A drone's propeller has two folding blades held between two flat plates, and this one part serves as both upper and lower plate, 24,000 times a year. All positions are from the rotor axis: the blades turn on 8 mm shoulder screws 35 mm out on each side, with 16 mm washers against the plate; a 38 mm spacer fills the middle, held by four M4 screws on a 30 mm circle at 45° to the blades and lined up by two 4 mm dowels on the same circle, square to the blades. The shaft's pilot is 17.95 mm across. At full speed each blade pulls outward with 3 kN, which the two plates share. The hub works in rain and pesticide mist and must stay balanced.

Each plate carries 1.5 kN from pivot to pivot, straight through its middle. I make it from 3 mm 6061-T6 sheet. The ends are 24 mm wide and round, so a washer has full support and 16 mm of width is left beside the pivot hole: 1,500 / (16 x 3) = 31 MPa.

The middle widens to 42 mm because pilot and dowels take metal away there. What remains, 42 - 18 - 2 x 4.05 = 15.9 mm, gives the same 31 MPa. Radii of 12 mm blend the waist into the ends.

At 24,000 a year the outline and holes are stamped. Pilot, pivot and dowel holes are then reamed, since they decide the balance; the pivot holes are 8.05 mm for an 8 mm screw. The M4 holes stay at 4.5 mm clearance, as the dowels do the locating. The plate is symmetrical, so either face may lie up.

Bare aluminium would pit in pesticide mist, most of all where it touches the steel screws and dowels, so the plates are anodised after reaming. A film of 10 µm grows about 5 µm out of the surface and narrows a hole by 0.01 mm, which the 0.05 mm of play allows.

The model, in CadQuery:

```python
"""Hub plate."""

import math
import cadquery as cq


def polar(radius, degrees):
    return radius * math.cos(math.radians(degrees)), radius * math.sin(math.radians(degrees))


def circle_of(diameter, count, start=45):
    return [polar(diameter / 2, start + k * 360 / count) for k in range(count)]


CLEAR = {2.5: 2.9, 3: 3.4, 4: 4.5, 5: 5.5, 6: 6.6}  # ISO 273 medium clearance holes
PIVOT_R = 35
PIVOT_D = 8
HUB_T = 3
HUB_WAIST = 42
HUB_END = 24
HUB_PCD = 30
SPIGOT_D = 18
HUB_DOWEL, HUB_DOWELS = (4, 20), circle_of(HUB_PCD, 2, 90)


def hub_plate_blank():
    waist = cq.Workplane("XY").circle(HUB_WAIST / 2).extrude(HUB_T)
    corners = cq.selectors.BoxSelector(
        (-HUB_WAIST / 2, -HUB_WAIST / 2, 0), (HUB_WAIST / 2, HUB_WAIST / 2, HUB_T)
    )
    return (
        cq.Workplane("XY")
        .slot2D(2 * PIVOT_R + HUB_END, HUB_END)
        .extrude(HUB_T)
        .union(waist)
        .edges("|Z")
        .edges(corners)
        .fillet(12)
    )


plate = (
    hub_plate_blank()
    .faces(">Z")
    .workplane(origin=(0, 0, HUB_T))
    .hole(SPIGOT_D)
    .pushPoints(HUB_DOWELS)
    .hole(HUB_DOWEL[0] + 0.05)
    .pushPoints(circle_of(HUB_PCD, 4))
    .hole(CLEAR[4])
    .pushPoints(circle_of(2 * PIVOT_R, 2, 0))
    .hole(PIVOT_D + 0.05)
)

result = plate
```
